High on the left thigh, a walking exoskeleton holds its wearer with a soft wrap, needed 100 times a year. It is clamped on the outer side of the leg between a flat holder and a 66 × 44 mm frame, which 5 mm of foam covers on the leg's side, by four M4 screws, 26.6 mm before and behind the holder's middle and 15 mm above and below it; two more screws, 26.6 mm either side and 35 mm below, must stay reachable with a driver through the wrap. Thighs measure 450 to 560 mm round, a 38 mm strap with a buckle closes the wrap and may bridge a gap on the largest, the top edge on the inner thigh must stay 50 mm or more below the holder's middle, and the leg, which has no feeling, pushes with up to 150 N fore and aft.

Skin without feeling wants a broad, soft hold with no hard edge, so this is 5 mm padded cloth, cut flat and sewn, with a 7 mm binding along both edges.

It is 96 mm high at the holder, where the screws need cloth round them, and narrows to 60 mm on the inner thigh. Its middle also falls by 0.54 mm for each millimetre inward, so on the inner side the top edge lies about 61 mm below the holder's middle and keeps out of the groin.

Measured level, the strip is about 545 mm long. Its ends overlap on thighs up to some 530 mm round, one sliding under the other; beyond that the strap bridges the gap. Spread over the 145 mm width of the leg and a mean height of 78 mm, 150 N makes about 13 kPa. That is three times the 4.3 kPa or so at which the skin's finest vessels close, so the leg can bear it for the moment of a push but not for minutes on end. Since the wearer feels no warning, the skin under the wrap must be looked at after each wearing.

Four 4.5 mm holes take the clamp's screws, and two of 8 mm let the driver through.

CAD program (CadQuery, mm):

```python
"""Upper cuff left: x outward, y backward, z up.
The origin is level with the holder's middle, 16 mm outward of the holder's outer face."""

import math
import cadquery as cq

GUIDE_T = 16
RAIL_X = 26.6  # from the holder's middle to the screws before and behind it
COVER_SCREW_Y = (-145, -220)
UPPER_MOUNT_Y = -110
MOUNT_PITCH = 30
CUFF_T = 5
HOLDER_T = 3
BINDING_W, STITCH_W, STITCH_DEPTH = 7, 0.8, 0.3
ACCESS_D = 8
CUFF_X = -GUIDE_T - HOLDER_T - CUFF_T / 2
UPPER_CUFF = [(-120, -72), (CUFF_X, -72, 38), (CUFF_X, 66, 32), (-166, 66, 62), (-166, -66.5, 38), (-62, -66.5)]
UPPER_CUFF_H, UPPER_CUFF_DROOP = (96, 60), 0.54  # height at the holder and opposite; fall in mm a mm
CLEARANCE = {3: 3.4, 4: 4.5, 5: 5.5, 6: 6.6}


def point_on(run, s, aside=0):
    """The place and heading at a distance along a run, moved aside to its left."""
    x, y, start, _, curve = run
    heading = start + curve * s
    if curve:
        x += (math.sin(heading) - math.sin(start)) / curve
        y -= (math.cos(heading) - math.cos(start)) / curve
    else:
        x, y = x + s * math.cos(heading), y + s * math.sin(heading)
    return x - aside * math.sin(heading), y + aside * math.cos(heading), heading


def course(corners):
    """The runs (x, y, heading, length, curve) from the first point to the last, round corners given as (x, y, radius)."""
    headings = [math.atan2(b[1] - a[1], b[0] - a[0]) for a, b in zip(corners, corners[1:])]
    runs, here = [], corners[0][:2]
    for (x, y, *radius), heading, onward in zip(corners[1:], headings, headings[1:] + headings[-1:]):
        turn = (onward - heading + math.pi) % math.tau - math.pi
        radius = radius[0] if radius else 0
        ahead = (x - here[0]) * math.cos(heading) + (y - here[1]) * math.sin(heading)
        length = ahead - radius * math.tan(abs(turn) / 2)
        runs.append((*here, heading, length, 0))
        if radius:
            length, start = radius * abs(turn), point_on(runs[-1], length)
            runs.append((*start, length, math.copysign(1 / radius, turn)))
        here = point_on(runs[-1], length)[:2]
    return runs


def beside(runs, aside):
    return [
        (*point_on(run, 0, aside), run[3] * (1 - run[4] * aside), run[4] / (1 - run[4] * aside))
        for run in runs
    ]


def strip_solid(runs, thick, edges):
    """A strip whose edges rise and fall is lofted, run by run."""
    half, lofts = thick / 2, []
    for run in runs:
        length = run[3]
        count, sections = max(round(length / 7), 6), []
        for s in (length * k / count for k in range(count + 1)):
            low, high = edges(*point_on(run, s)[:2])
            left, right = (point_on(run, s, aside)[:2] for aside in (half, -half))
            sections.append(cq.Wire.makePolygon([(*left, low), (*right, low), (*right, high), (*left, high)], close=True))
        lofts.append(cq.Solid.makeLoft(sections))
    return cq.Workplane(obj=lofts[0].fuse(*lofts[1:]).clean())


MOUNTS = [(x, z) for x in (-RAIL_X, RAIL_X) for z in (-MOUNT_PITCH / 2, MOUNT_PITCH / 2)]
COVER_ACCESS = [(x, COVER_SCREW_Y[0] - UPPER_MOUNT_Y) for x in (-RAIL_X, RAIL_X)]  # where a driver reaches the two further screws through the cuff


def cuff_middle(x):
    return UPPER_CUFF_DROOP * (x - CUFF_X) - 13


def upper_cuff_edges(x, y):
    share = (x - CUFF_X) / (UPPER_CUFF[3][0] - CUFF_X)
    half = (UPPER_CUFF_H[0] + share * (UPPER_CUFF_H[1] - UPPER_CUFF_H[0])) / 2
    return cuff_middle(x) - half, cuff_middle(x) + half


def lower_seam(x, y):
    level = upper_cuff_edges(x, y)[0] + BINDING_W
    return level - STITCH_W / 2, level + STITCH_W / 2


def upper_seam(x, y):
    level = upper_cuff_edges(x, y)[1] - BINDING_W
    return level - STITCH_W / 2, level + STITCH_W / 2


def mount_holes(mounts, d):
    return (
        cq.Workplane("YZ", origin=(CUFF_X - CUFF_T / 2 - 0.5, 0, 0))
        .pushPoints(mounts)
        .circle(d / 2)
        .extrude(CUFF_T + 1)
    )


def make_upper_cuff_left():
    """Padded cloth; the seams of its binding run along both edges."""
    # the binding is one with the cloth
    runs = course(UPPER_CUFF)
    outside = beside(runs, -CUFF_T / 2)
    return (
        strip_solid(runs, CUFF_T, upper_cuff_edges)
        .cut(mount_holes(MOUNTS, CLEARANCE[4]))
        .cut(mount_holes(COVER_ACCESS, ACCESS_D))
        .cut(strip_solid(outside, 2 * STITCH_DEPTH, lower_seam))
        .cut(strip_solid(outside, 2 * STITCH_DEPTH, upper_seam))
    )


result = make_upper_cuff_left()
```
